Two of these upright walls hold a 10 g camera between them at the nose of a small quadcopter, one on each side; 1,000 a year. Each stands between a 3 mm deck and a 1.5 mm roof, held 24 mm apart. Both have a slot 1.52 mm wide from x 25.615 to 31.085 mm, and another from x 35.37 that is open at the nose, x 37.5. The slots' width is gauged with the walls' own sheet, 0.02 mm over its thickness, as stock sheet varies by more than that. Heights count from the deck's top. The camera hangs in soft grommets with a 4.8 mm waist, 1.5 mm long. The lower one is at x 40.9, height 4.1; the upper one lies 16 mm from it, on a line that leans back by 24 degrees, and is drawn out by 4 mm square to that line. A post ends at x 21.9. At 20 times its weight the camera puts 1 N on each wall, which must not rattle.

At 1 N strength is no issue; the fit is. The grommets' waists and the slots call for 1.5 mm sheet. Phenolic laminate comes in that thickness and is routed in one set-up. The plate is flat and has no handed feature, so one shape serves both sides.

Two tabs above and two below locate it. The rear ones are 5.5 mm long in slots of 5.47 mm, so the wall stands by itself once pressed in. The shoulders are 24.05 mm apart, so deck and roof pinch them. Reliefs of 0.55 mm radius at the tabs' roots let the shoulders seat fully, and a 1 mm cutter reaches them.

The seats are 4.7 mm wide, 0.1 mm under the waists, so the grommets sit without play. The rear edge starts 0.5 mm clear of the post and is hollowed to save mass. A plain 5 mm hole leaves a web of 1.1 mm to the upper seat, the plate's weakest spot.

The model, in CadQuery:

```python
"""Side plate. Lies flat: x as in the frame, y the height above the deck."""

from math import cos, radians, sin, sqrt
import cadquery as cq

BOTTOM_T, TOP_T, SIDE_T = 3, 1.5, 1.5
STANDOFF_L = 24
CAMERA_SCREWS = 16
CAMERA_TILT = 24
TILT_SLOT = 4
PIVOT = (40.9, 4.1)
TILT_SCREW = (PIVOT[0] - CAMERA_SCREWS * sin(radians(CAMERA_TILT)), PIVOT[1] + CAMERA_SCREWS * cos(radians(CAMERA_TILT)))
PLAIN_HOLE, PLAIN_HOLE_D = (33.4, 12), 5
TAB_X0, TAB_X1, NOSE_TAB_X, TAB_PROUD, TAB_LEAD = 25.6, 31.1, 35.4, 0.5, 0.4
SHOULDER_H = STANDOFF_L + 0.05  # the front screws pinch the side plates between top and bottom plate
RELIEF_R = 0.55
SIDE_REAR_X = 22.4
SIDE_REAR = [(SIDE_REAR_X, 0, 0), (24, 5.6, 1), (28.4, 7.7, 0.8), (26.8, 17, 1), (24, 18.5, 1), (SIDE_REAR_X, SHOULDER_H, 0)]
TAB_TOP = STANDOFF_L + TOP_T + TAB_PROUD
SIDE_FRONT = [(40.1, TAB_TOP, 4.6), (42, 19.7, 0.6), (40.7, 18.2, 0.8), (42.4, 10.1, 0.8), (46.3, 8.7, 1), (49, -1.4, 5.2), (38, -BOTTOM_T, 5)]
SEAT_D = 4.7  # in the side plate: the lip snaps through it by thumb


def outline(corners):
    """A plate through corners (x, y, radius)."""
    body = cq.Workplane("XY").polyline([corner[:2] for corner in corners]).close().extrude(SIDE_T)
    for x, y, radius in corners:
        if radius:
            body = body.edges(cq.selectors.NearestToPointSelector((x, y, SIDE_T / 2))).fillet(radius)
    return body


def tabs(shoulder, tip):
    return [(TAB_X0, shoulder, 0), (TAB_X0, tip, TAB_LEAD), (TAB_X1, tip, TAB_LEAD), (TAB_X1, shoulder, 0),
            (NOSE_TAB_X, shoulder, 0), (NOSE_TAB_X, tip, TAB_LEAD)]


lower_tabs = tabs(0, -BOTTOM_T)[::-1]
out = RELIEF_R / sqrt(2)
reliefs = [(x, y) for x in (TAB_X0 - out, TAB_X1 + out, NOSE_TAB_X - out) for y in (-out, SHOULDER_H + out)]

plate = outline(SIDE_REAR + tabs(SHOULDER_H, TAB_TOP) + SIDE_FRONT + lower_tabs)
plate = plate.pushPoints(reliefs).circle(RELIEF_R).cutBlind(SIDE_T)
plate = plate.pushPoints([TILT_SCREW]).slot2D(TILT_SLOT + SEAT_D, SEAT_D, CAMERA_TILT).cutBlind(SIDE_T)
plate = plate.pushPoints([PIVOT]).circle(SEAT_D / 2).cutBlind(SIDE_T)
plate = plate.pushPoints([PLAIN_HOLE]).circle(PLAIN_HOLE_D / 2).cutBlind(SIDE_T)

result = plate
```
